- Clamps a car's steering column to the cross of a universal joint. Datum: the cross centre; X towards the column, cups along Y.
- Column: 5/8 inch, 36-tooth SAE J500 serration, 15.85 mm over crests, starting at X 30. A round groove at X 43.5 is 10 mm wide and 12.5 mm across its root.
- Car's bolt: M8 x 1.25 DIN 6921, 25 N m, parallel to Y with its head on +Y. If loose, the yoke must not slide off.
- Two cups, seat 16 H6, lie 11.4 to 19.9 mm out and stay where the press stops, against 1.26 kN.
- The cross, 38.6 mm over its pins, enters first. Bend: 30 degrees, clear of the other yoke. Its two ears lie along Z, 24 mm wide and 15.5 to 21.5 mm out, and reach X 10 when the joint is straight.
- Loads: 200 N m once unbroken, 6.6 kN a cup; road salt.
- Room: 50 mm circle, up to X 60.
- 100,000 a year, plus 100,000 with the head on -Y. No plate over 2.5 mm can be hemmed.

The bolt needs thicker flanges than a single plate offers, and the presses cannot double one. The yoke is forged in S355, which is ductile enough to stake cold. The forging is symmetrical, so it also serves the version with the bolt reversed.

- **Barrel:** 53 mm from the centre to its end, with about 23 mm of broached serration. A slot, 7 mm wide between the flanges and 5 mm beside the bore, lets it close.
- **Bolt:** 10.4 mm off the axis, it clears the groove's root by 0.15 mm and overlaps the crests by 1.5 mm, so it traps the column. The head's flange is 9 mm thick under a 20 mm spot face; the other has 10 mm of thread.
- **Ears:** 24 mm wide and 6 mm thick at the crown, bored in line. Two stakes hold each cup at any depth.
- **Draft:** 5 degrees, so that the forging leaves its dies.

CAD program (CadQuery, mm):

```python
"""Column yoke."""

from math import cos, degrees, hypot, radians, sin, tan
import cadquery as cq

FORK_R, PLATE = 21.5, 6
EAR_W = 24
EAR_TIP = 10
BORE_D = 16
PILOT_D, PILOT_Z = 16.4, 19.5  # a shallow counterbore starts each cup square
STAKE_W, STAKE_BITE, STAKE_REACH, STAKE_DEPTH = 3.5, 1, 1.2, 1.1
CLAMP_L, BARREL_R, DRAFT, END_STOCK, EDGE_R = 53, 14.5, 5, 2, 1.5
FUNNEL_FROM, FUNNEL_TO, WEB_AT, FORGED_GAP = 16, 33, 26, 26
RAMP_AT, RAMP_H, RAMP_ROUND, BELLY_TO, BELLY_ROUND = 21, 4, 5, 43, 12  # the ears' upper and lower edge, where they leave the barrel
FLANGE_AT, FLANGE_H, FLANGE_ROUND, FLANGE_BEVEL = 29, 20, 4.5, 13
SLOT_W, SLIT_W, LEDGE_Z = 7, 5, 11.5  # beside the bore, a ledge on the tapped flange narrows the slot to a slit
VALLEY_Z, VALLEY_FLOOR, VALLEY_MOUTH, VALLEY_ROUND = 12, 3.8, 8.2, 2.2  # forged between the flanges, before the slot is cut
BOLT_X = 43.5
BOLT_Z = 10.4
BOLT_D = 8
BOLT_CLEAR = 8.5
SPOT_D, SPOT_Y = 20, 12.5
TEETH, MAJOR_D, PITCH_D, MINOR_D, GROOVE_W, GROOVE_ANGLE, LEAD_IN = 36, 15.95, 15.42, 14.83, 0.7, 80, 0.8  # SAE J500 5/8-36 serration
CUP_SPAN = 39.8
CUP_L = 8.5
CUP_GRIP = 0.03
CUP_CORNER, RING_W, RING_SLOPE = 0.8, 0.3, 60
EYE = EAR_TIP - EAR_W / 2
CUP_D, CUP_TOP = BORE_D + CUP_GRIP, CUP_SPAN / 2
CUP_MOUTH = CUP_TOP - CUP_L
FORK_BORE = [(-EAR_TIP - 2, FORK_R - PLATE), (FUNNEL_FROM - 1, FORK_R - PLATE), (WEB_AT + 4, MINOR_D / 2 - 0.3)]


def polar(r, angle):
    return cq.Vector(r * cos(radians(angle)), r * sin(radians(angle)))


def slope(angle):
    return tan(radians(angle))


def corner(x, y, z):
    return cq.selectors.NearestToPointSelector((x, y, z))


def cup_seats():
    """Both bores of a fork with their counterbores."""
    pilot = cq.Workplane("XZ", origin=(0, -PILOT_Z, 0)).circle(PILOT_D / 2).extrude(FORK_R)
    bore = cq.Workplane("XZ", origin=(0, FORK_R, 0)).circle(BORE_D / 2).extrude(2 * FORK_R)
    return bore.union(pilot).union(pilot.mirror("XZ"))


def on_ear_edge(edge):
    """Outer edges along the ears' sides; a fillet runs on from them round the tips."""
    p = edge.Center()
    return abs(abs(p.z) - EAR_W / 2) + abs(hypot(p.y, p.z) - FORK_R) < 0.01


def clamp_section(x, share):
    """Outline across a clamp yoke: share 0 is barrel and flanges, 1 the round fork."""
    foot = cq.Vector(BARREL_R, 0)
    lean = polar(FLANGE_ROUND, DRAFT)
    top = foot + cq.Vector(-slope(DRAFT), 1) * (FLANGE_H - FLANGE_ROUND + lean.y)
    flange = [foot, (foot + top) * 0.5, top, *(top - lean + polar(FLANGE_ROUND, a) for a in (45, 90))]
    points = [p + (polar(FORK_R, angle) - p) * share for p, angle in zip(flange, (0, 22, 44, 56, 68))]
    a, b, c, d, e = [(p.x, p.y) for p in points]
    a2, b2, c2, d2, e2 = [(-p.x, p.y) for p in points]
    outline = cq.Workplane("YZ", origin=(x, 0, 0)).moveTo(*a)
    outline = outline.threePointArc(b, c) if share else outline.lineTo(*c)
    outline = outline.threePointArc(d, e).lineTo(*e2).threePointArc(d2, c2)
    outline = outline.threePointArc(b2, a2) if share else outline.lineTo(*a2)
    return outline.threePointArc((0, -a[0]), a).close()


def clamp_forging():
    edge, end, far = EAR_W / 2, CLAMP_L + END_STOCK, FLANGE_H + 5
    funnel = cq.Solid.makeLoft(
        [
            clamp_section(FUNNEL_TO + (FUNNEL_FROM - FUNNEL_TO) * k / 6, (1 - cos(radians(30 * k))) / 2).val()
            for k in reversed(range(7))
        ]
    )
    fork = (
        cq.Workplane(cq.Plane(origin=(FUNNEL_FROM, 0, 0), xDir=(0, 0, 1), normal=(1, 0, 0)))
        .circle(FORK_R)
        .extrude(-2 * FUNNEL_FROM)
    )
    # outline from the side
    side = (
        cq.Workplane("XZ", origin=(0, 2 * FORK_R, 0))
        .moveTo(-EYE, -edge)
        .threePointArc((-EAR_TIP, 0), (-EYE, edge))
        .polyline(
            [
                (RAMP_AT, edge),
                (FLANGE_AT - 1, edge + RAMP_H),
                (FLANGE_AT + 1, far),
                (end - far * slope(FLANGE_BEVEL), far),
                (end, 0),
                (end - far * slope(DRAFT), -far),
                (BELLY_TO, -far),
                (FUNNEL_FROM, -edge),
            ],
            includeCurrent=True,
        )
        .close()
        .extrude(4 * FORK_R)
        .edges(corner(RAMP_AT, 0, edge))
        .fillet(RAMP_ROUND)
        .edges(corner(FLANGE_AT - 1, 0, edge + RAMP_H))
        .fillet(RAMP_ROUND)
        .edges(corner(FUNNEL_FROM, 0, -edge))
        .fillet(BELLY_ROUND)
    )
    # gap between the ears, sunk from both dies
    flare = 2 * far * slope(DRAFT)
    gap = (
        cq.Workplane("XY")
        .slot2D(2 * WEB_AT, FORGED_GAP)
        .workplane(offset=far)
        .slot2D(2 * WEB_AT + flare, FORGED_GAP + flare)
        .loft(ruled=True)
    )
    # rounds the flanges' inner edges
    root, lip = (VALLEY_FLOOR / 2, VALLEY_Z), (VALLEY_MOUTH / 2, FLANGE_H + 0.2)
    middle = FUNNEL_FROM + CLAMP_L / 2
    valley = (
        cq.Workplane("YZ", origin=(FUNNEL_FROM, 0, 0))
        .polyline([(0, VALLEY_Z), root, lip, (FORK_R, lip[1]), (FORK_R, far), (0, far)])
        .close()
        .extrude(CLAMP_L)
        .edges(corner(middle, *root))
        .fillet(VALLEY_ROUND)
        .edges(corner(middle, *lip))
        .fillet(FLANGE_ROUND)
    )
    return (
        cq.Workplane(obj=funnel)
        .union(fork)
        .union(clamp_section(FUNNEL_TO, 0).extrude(CLAMP_L - FUNNEL_TO))
        .intersect(side)
        .cut(gap)
        .cut(gap.mirror("XY"))
        .edges("|X")
        .filter(on_ear_edge)
        .fillet(EDGE_R)
        .cut(valley.union(valley.mirror("XZ")))
    )


def serration():
    flank = [(d / 2, degrees((GROOVE_W - (d - PITCH_D) * slope(GROOVE_ANGLE / 2)) / d)) for d in (MINOR_D, MAJOR_D)]
    groove = [(r, -half) for r, half in flank] + flank[::-1]
    return [polar(r, 360 * (k + 0.5) / TEETH + angle) for k in range(TEETH) for r, angle in groove]


def clamp_yoke_blank():
    barrel = [(CLAMP_L - LEAD_IN, MINOR_D / 2 - 0.01), (CLAMP_L, MINOR_D / 2 + LEAD_IN), (CLAMP_L, 0)]
    # turned inside, with a lead-in for the mating shaft
    turned = (
        cq.Workplane("XY")
        .polyline([(FORK_BORE[0][0], 0), *FORK_BORE, *barrel])
        .close()
        .revolve(360, (0, 0, 0), (1, 0, 0))
    )
    teeth = cq.Workplane("YZ").polyline(serration()).close().extrude(CLAMP_L)
    yoke = clamp_forging().cut(turned).cut(teeth)
    for width, floor in ((SLOT_W, LEDGE_Z), (SLIT_W, 0)):
        slot = cq.Workplane("XY", origin=(0, (SLOT_W - width) / 2, floor)).rect(3 * CLAMP_L, width).extrude(FLANGE_H)
        yoke = yoke.cut(slot)
    yoke = yoke.cut(cup_seats())
    for d, start, length in ((BOLT_D, 0, -FORK_R), (BOLT_CLEAR, -SLOT_W / 2, FORK_R), (SPOT_D, SPOT_Y, FORK_R)):
        yoke = yoke.cut(cq.Workplane("ZX", origin=(BOLT_X, start, BOLT_Z)).circle(d / 2).extrude(length))
    return yoke


def cup_form(mouth):
    """What lies above mouth within the drawn cup's outer face."""
    r = CUP_D / 2
    edge = cq.Vector(r - CUP_CORNER, CUP_TOP - CUP_CORNER)
    ring = edge - cq.Vector(RING_W, 0)
    return (
        cq.Workplane("XZ")
        .moveTo(0, mouth)
        .lineTo(r, mouth)
        .lineTo(r, edge.y)
        .threePointArc(edge + polar(CUP_CORNER, 45), edge + polar(CUP_CORNER, 90))
        .lineTo(ring.x, CUP_TOP)
        .threePointArc(ring + polar(CUP_CORNER, 90 + RING_SLOPE / 2), ring + polar(CUP_CORNER, 90 + RING_SLOPE))
        .lineTo(0, ring.y + CUP_CORNER * cos(radians(RING_SLOPE)))
        .close()
        .revolve(360, (0, 0, 0), (0, 1, 0))
    )


floor = FORK_R - STAKE_DEPTH


def punch(height):
    return (
        cq.Workplane("XY", origin=(0, 0, floor))
        .circle(BORE_D / 2 + STAKE_BITE)
        .circle(BORE_D / 2 - STAKE_REACH)
        .extrude(height)
        .intersect(cq.Workplane("XY").rect(2 * BORE_D, STAKE_W).extrude(2 * FORK_R))
    )


# pushed down onto the cup's rounded corner
lugs = punch(CUP_TOP - CUP_CORNER - floor).cut(cup_form(CUP_MOUTH))
dents = punch(2 * STAKE_DEPTH)

result = clamp_yoke_blank()
for turn in (90, -90):
    result = result.union(lugs.rotate((0, 0, 0), (1, 0, 0), turn))
    result = result.cut(dents.rotate((0, 0, 0), (1, 0, 0), turn))
```
